- This part holds the steering bearings of a battery-driven pallet wrapper, in the plate that forms its nose.
- Datum: the top of that plate, on the steering axis. The plate is 25 mm thick steel, and its hole is cut to suit.
- Bearings: two sealed 6205 (25 × 52 × 15 mm), centred 17.5 mm above and 57.5 mm below the datum. Their outer rings stand still.
- Between the inner rings turns a Ø32 mm spacer, 60 mm long.
- Stiffening ribs above the plate end 68 mm behind the axis.
- The turning steering plate's top lies 80 mm below the datum.
- Load: 1,080 N upward along the axis, and 540 N sideways at floor level, 230 mm below the datum.
- Dry indoor use; the frame is powder coated.
- Quantity: 400 a year.

The sideways load sets the bearing forces: 540 N × 247.5 / 75 mm puts 1.8 kN on the lower bearing. Both seats must be round and in line, so the tube is turned from S235 bar, which also welds well to the plate.

It is 90 mm long, so each bearing sits flush in one end. The seats are 51.98 mm for a press fit and 15 mm deep. Between them the bore narrows to 46 mm. That leaves a 3 mm shoulder behind each outer ring and 7 mm of air round the turning spacer.

The outside is Ø65 mm, which leaves 6.5 mm of wall round the seats and stays clear of the ribs. The plate grips the tube between 40 and 65 mm from its lower end. The weld roots thus lie at least 10 mm from either seat. Even there the weld's shrinkage can pull a seat out of its tolerance, which is only 0.03 mm wide. Both seats are therefore turned 0.5 mm small, and bored to 51.98 mm in one setting after welding; the program shows them finished. The seats are masked when the frame is coated.

CAD program (FreeCAD, mm):

```python
"""Head tube; z runs up from its lower end, which lies 65 mm below the datum."""

import FreeCAD as App
import Part
from FreeCAD import Vector

HEAD_D = 65
HEAD_L = 90


def half_section(points):
    """The face of a turned piece, from (diameter, z) or (diameter, z, chamfer)."""
    flat = [Vector(p[0] / 2, 0, p[1]) for p in points]
    outline = []
    for i, p in enumerate(points):
        corner = flat[i]
        if len(p) > 2:
            for neighbour in (flat[i - 1], flat[(i + 1) % len(flat)]):
                outline.append(corner + (neighbour - corner).normalize() * p[2])
        else:
            outline.append(corner)
    return Part.Face(Part.makePolygon(outline + outline[:1]))


BEARINGS = {"6000": (10, 26, 8, 15.1), "6002": (15, 32, 9, 20.4), "6005": (25, 47, 12, 32), "6201": (12, 32, 10, 18.4), "6205": (25, 52, 15, 33.6), "6900": (10, 22, 6, 13.8)}


def bearing_seat(name, sliding=False):
    """Diameter and depth of an N7 seat, an M7 seat for the thin ring of a 69 series bearing, or a sliding G7 seat."""
    return BEARINGS[name][1] + (0.02 if sliding else -0.01 if name.startswith("69") else -0.02), BEARINGS[name][2]


seat, width = bearing_seat("6205")
head = half_section([(seat, 0, 0.5), (HEAD_D, 0, 1), (HEAD_D, HEAD_L, 1), (seat, HEAD_L, 0.5), (seat, HEAD_L - width),
                     (seat - 6, HEAD_L - width), (seat - 6, width), (seat, width)]).revolve(Vector(0, 0, 0), Vector(0, 0, 1), 360)

result = head
Part.show(result)
```
